- Carries a small lock mechanism on the front of a tube, and closes the lower end of the housing that slides over it.
- d = distance below the housing's top, h = height above the tube's face, in mm.
- Tube: 30 × 22 mm outside, corners rounded 4 mm. Front face 15.6 mm wide; a facet at each side falls back 4.4 mm to the full width.
- Tube holes: 4.3 mm at d 36.5, centred; 4.5 mm for a 4.4 mm lock pin at d 48, 3 mm off centre.
- Rocker: on a 3 × 26 mm cross pin at d 36.5, h 7. Hub 13.6 long, 5.2 across; tail 8 wide.
- Button: 21 mm round, at d 22.5, moves 3.5 mm toward the tube.
- Spring on the button's axis: 7 mm outside, 5.8 inside.
- Chamber at d 29: 27.1 wide up to h 8.7, then 19.5 wide up to h 11.7; it opens by 0.6° a side to the mouth at d 55.
- Spring force 10 N. Wet, gritty.
- 80,000 a year.

The lock should go together in the open, so the cap is a tray on which spring, rocker and pins are built before the housing closes over them. Glass-filled nylon keeps the pin holes stiff and true.

Two cheeks, 13.8 mm apart, hold the rocker. Their cross holes are 0.03 mm under the pin, for a light press. The cheeks' upper ends are hollowed to the button's radius and guide its lower side.

A 1 mm tongue reaches up to the button's axis and ends in a 5.2 mm peg that centres the spring. A boss 3.7 mm high, bored to 4.7 mm, keeps the lock pin upright above the tube's wall. A 4.2 mm peg underneath places the cap in the tube's hole.

The 2 mm end wall fills the chamber's mouth and follows the tube's facets against grit. It is 11.9 mm high under a ceiling at h 12.0; at the cheeks' 11.6 mm it would leave a slit 0.4 mm high and 20 mm wide. Its skirt follows the facets to about 3.7 mm below the tube's face; if it ended at 2.5 mm, it would leave an opening of about 1.9 × 1.3 mm at each lower corner. The mould parts at the tray's underside, and two slides form the cross holes.

CAD program (CadQuery, mm):

```python
"""Housing cap.

The origin is at the housing's top, on the tube's face: x to the right as seen from the front, y = -d, z = h.
CEILING, LEDGE and PIVOT_Y count from the tube's axis instead, negative toward the front.
"""

from math import radians, tan
import cadquery as cq

DRAFT = 0.6  # degrees, on the cap's walls and along the housing's chamber
LEAN = tan(radians(DRAFT))
TUBE_WIDTH, TUBE_FLAT, TUBE_R = 26, 14.5, 2
TUBE_DEPTH = 18
TUBE_SIDE = 11
OUTER_GROW = 2
GUIDE_PLAY = 0.15
NOTCH_X = 3
PIN_D = 3
HOUSING_LENGTH = 55
END_WALL = 3
CEILING, CEILING_WIDTH, LEDGE, CHAMBER_WIDTH = -22.5, 19, -19.5, 26.6  # the chamber, with a ledge at each side for the button's tabs
TUBE_FACE = TUBE_DEPTH / 2 + OUTER_GROW
BUTTON_AT = 22.5
BUTTON_D = 21
BUTTON_PLAY = 0.2
BUTTON_BORE = BUTTON_D + 2 * BUTTON_PLAY
CAP, CAP_PLAY, TRAY_AT, TRAY_WIDTH, TRAY_HEIGHT, TRAY_FLOOR = 2, 0.1, 29, 19.2, 11.6, 1  # the cap's end wall, and its tray that carries the lock
WALL_HEIGHT, SKIRT_DEPTH = 11.9, 4  # the end wall alone rises past the cheeks; the tube's facets cut its skirt to length
TRAY_PEG = 4.2
BOSS_D = 8.5
BOSS_HEIGHT = 3.7
PIVOT_AT = 36.5
PIVOT_Y = -18
HUB_D = 5.2
HUB_LENGTH = 13.6
PIVOT_LENGTH = 26
PIVOT_PRESS = 0.03
TAIL_WIDTH = 8
TAIL_PLAY = 0.4
LOCK_AT = 48
LOCK_D = 4.4
SPRING_PEG = 5.2


def mirrored(half):
    """An outline from one half, and its mirror image across x = 0."""
    return half + [(-x, y, r) for x, y, r in half[::-1]]


def outline(corners):
    points = [c[:2] for c in corners]
    shape = cq.Sketch().polygon(points + points[:1])
    for x, y, radius in corners:
        if radius:
            shape = shape.reset().vertices(cq.selectors.NearestToPointSelector((x, y, 0))).fillet(radius)
    return shape.reset()


def rounded(width, height, radius):
    return cq.Sketch().rect(width, height).vertices().fillet(radius).reset()


def oval(grow=0.0):
    """A faceted section of 26 x 18 mm, grown all round; OUTER_GROW makes it the tube's outside, 30 x 22 mm."""
    facet = cq.Vector(TUBE_WIDTH - TUBE_FLAT, TUBE_DEPTH - TUBE_SIDE).normalized()
    flat, side = TUBE_FLAT / 2 + grow * facet.y / (1 + facet.x), TUBE_SIDE / 2 + grow * facet.x / (1 + facet.y)
    x, y, r = TUBE_WIDTH / 2 + grow, TUBE_DEPTH / 2 + grow, TUBE_R + grow
    return mirrored([(flat, -y, r), (x, -side, r), (x, side, r), (flat, y, r)])


def chamber(grow=0.0):
    """The chamber's section, grown at its ceiling, ledges and sides."""
    x, wide = CEILING_WIDTH / 2 + grow, CHAMBER_WIDTH / 2 + grow
    return mirrored([(x, CEILING - grow, 0.3 + grow), (x, LEDGE - grow, 0.8 - grow), (wide, LEDGE - grow, 0.8 + grow), (wide, 0, 0)])


end, button, pivot = CAP - HOUSING_LENGTH, (0, -BUTTON_AT), (0, -PIVOT_AT)
across = cq.Plane(origin=(0, end, -TUBE_FACE), xDir=(1, 0, 0), normal=(0, 1, 0))

# The end wall fills the chamber's mouth, up to the ceiling and down into the two lower corners
spread = (HOUSING_LENGTH - END_WALL - CAP) * LEAN
wall_width = CHAMBER_WIDTH + 2 * (spread - CAP_PLAY)
wall = cq.Workplane("XY", origin=(0, end - CAP / 2, 0)).rect(wall_width, CAP).extrude(WALL_HEIGHT, taper=DRAFT)
skirt = cq.Workplane("XY", origin=(0, end - CAP / 2, 0)).rect(wall_width, CAP).extrude(-SKIRT_DEPTH, taper=DRAFT)
tube = cq.Workplane(across).placeSketch(outline(oval(OUTER_GROW))).extrude(2 * CAP, both=True)
mouth = cq.Workplane(across).placeSketch(outline(chamber(spread - CAP_PLAY / 2))).extrude(CAP, both=True).cut(tube)
cap = wall.union(skirt).intersect(mouth)

# Two cheeks for the rocker's pin; their ends guide the button
tray_length = HOUSING_LENGTH - TRAY_AT
cheeks = (
    cq.Workplane("XY", origin=(0, -TRAY_AT - tray_length / 2, 0))
    .rect(TRAY_WIDTH, tray_length)
    .extrude(TRAY_HEIGHT, taper=DRAFT)
)
bore = cq.Solid.makeCone(BUTTON_BORE / 2 - 0.05, BUTTON_BORE / 2 + 0.06, TRAY_HEIGHT, cq.Vector(*button, 0))
hub_room = -end - PIVOT_AT + HUB_D / 2 + 0.2
hub = (
    cq.Workplane("XY", origin=(0, end + hub_room / 2, TRAY_FLOOR))
    .placeSketch(rounded(HUB_LENGTH + 0.2, hub_room, 0.5))
    .extrude(TRAY_HEIGHT, taper=-DRAFT)
)
tail = (
    cq.Workplane("XY", origin=(*pivot, TRAY_FLOOR))
    .rect(TAIL_WIDTH + TAIL_PLAY, BUTTON_D)
    .extrude(TRAY_HEIGHT, taper=-DRAFT)
)
cap = cap.union(cheeks).cut(cq.Workplane(obj=bore)).cut(hub).cut(tail)

# A tongue with the spring's peg
tongue = (
    cq.Workplane("XY", origin=(0, -(BUTTON_AT + PIVOT_AT) / 2, 0))
    .slot2D(PIVOT_AT - BUTTON_AT + TAIL_WIDTH, TAIL_WIDTH, 90)
    .extrude(TRAY_FLOOR)
)
spring_peg = cq.Solid.makeCone(SPRING_PEG / 2, SPRING_PEG / 2 - 0.3, 1.8, cq.Vector(*button, TRAY_FLOOR))
cap = cap.union(tongue).union(cq.Workplane(obj=spring_peg))

# The lock pin's guide, the peg in the tube, and the holes for the rocker's pin
boss_width, boss_length = BOSS_D + 1, BOSS_D + 1.8
boss = (
    cq.Workplane("XY", origin=(NOTCH_X - BOSS_D / 2 + boss_width / 2, BOSS_D / 2 - LOCK_AT - boss_length / 2, 0))
    .placeSketch(rounded(boss_width, boss_length, 1))
    .extrude(BOSS_HEIGHT, taper=1)
)
lock_hole = cq.Workplane("XY", origin=(NOTCH_X, -LOCK_AT, 0)).circle(LOCK_D / 2 + GUIDE_PLAY).extrude(BOSS_HEIGHT)
tube_peg = cq.Workplane("XY", origin=(*pivot, 0)).circle(TRAY_PEG / 2).extrude(-CAP)
pin_hole = (
    cq.Workplane("YZ", origin=(*pivot, -PIVOT_Y - TUBE_FACE))
    .circle((PIN_D - PIVOT_PRESS) / 2)
    .extrude(PIVOT_LENGTH / 2, both=True)
)
cap = cap.union(boss).cut(lock_hole).union(tube_peg).cut(pin_hole)

result = cap
```
